- Closes the underside of a drawer chest, 428 mm wide and 308 mm deep, and ties it to a cart.
- Datum: middle of the chest's lower front edge.
- The front rests on a steel rail flange that reaches 38 mm back from the datum. Two M8 weld nuts lie under it, 150 mm to each side and 22 mm back.
- Two side walls stand on this part, with their front faces 1.21 mm behind the datum. A back wall closes the rear edge. All are welded on.
- The lowest drawer's front begins 13 mm up and its pan 16 mm up; neither may touch anything.
- Three drawers of 12 kg each load the chest, mostly through its walls.
- Yearly need: 300.

The walls carry the drawers, so this part can be thin: 1.21 mm DC01, laser cut and folded once. Thin sheet needs an edge that doesn't flap, so the front turns up into a 10 mm lip. The lip stays 3 mm below the lowest drawer front, and the side walls locate against its rear face for welding.

The sheet covers the full 428 x 308 mm and runs flat to the back, where it meets the rear wall.

Two 9 mm holes, 150 mm to each side and 22 mm back, match the weld nuts under the rail. Button-head M8 screws go in from above. Their heads rise about 4.4 mm, to 5.6 mm above the datum, so the drawer pan passes some 10 mm over them. The chest is powder coated after welding.

The part in FreeCAD (millimetres):

```python
"""Chest bottom."""

import math

import FreeCAD as App
import Part
from FreeCAD import Vector

SIDES = (-1, 1)
CLEAR = {2.5: 2.9, 3: 3.4, 4: 4.5, 5: 5.5, 6: 6.6, 8: 9}
THIN_T = 1.21
CHEST_W = 428
SILL = 10
CHEST_D = 308
CHEST_SCREW_X = 150
CHEST_SCREW_Y = 22


def folded(x, t):
    """The section of the sheet at x; the inner bend radius is t."""
    bend = 2 * t
    near_mid = bend - 2 * t * math.sqrt(0.5)
    far_mid = bend - t * math.sqrt(0.5)
    near_top, near_end = Vector(x, 0, SILL), Vector(x, CHEST_D, 0)
    far_top, far_end = Vector(x, t, SILL), Vector(x, CHEST_D, t)
    near_a, near_b = Vector(x, 0, bend), Vector(x, bend, 0)
    far_a, far_b = Vector(x, t, bend), Vector(x, bend, t)
    curves = [
        Part.LineSegment(near_top, near_a),
        Part.Arc(near_a, Vector(x, near_mid, near_mid), near_b),
        Part.LineSegment(near_b, near_end),
        Part.LineSegment(near_end, far_end),
        Part.LineSegment(far_end, far_b),
        Part.Arc(far_b, Vector(x, far_mid, far_mid), far_a),
        Part.LineSegment(far_a, far_top),
        Part.LineSegment(far_top, near_top),
    ]
    return Part.Face(Part.Wire([c.toShape() for c in curves]))


bottom = folded(-CHEST_W / 2, THIN_T).extrude(Vector(CHEST_W, 0, 0))
for s in SIDES:
    hole = Part.makeCylinder(CLEAR[8] / 2, THIN_T + 2, Vector(s * CHEST_SCREW_X, CHEST_SCREW_Y, -1))
    bottom = bottom.cut(hole)

result = bottom
Part.show(result)
```
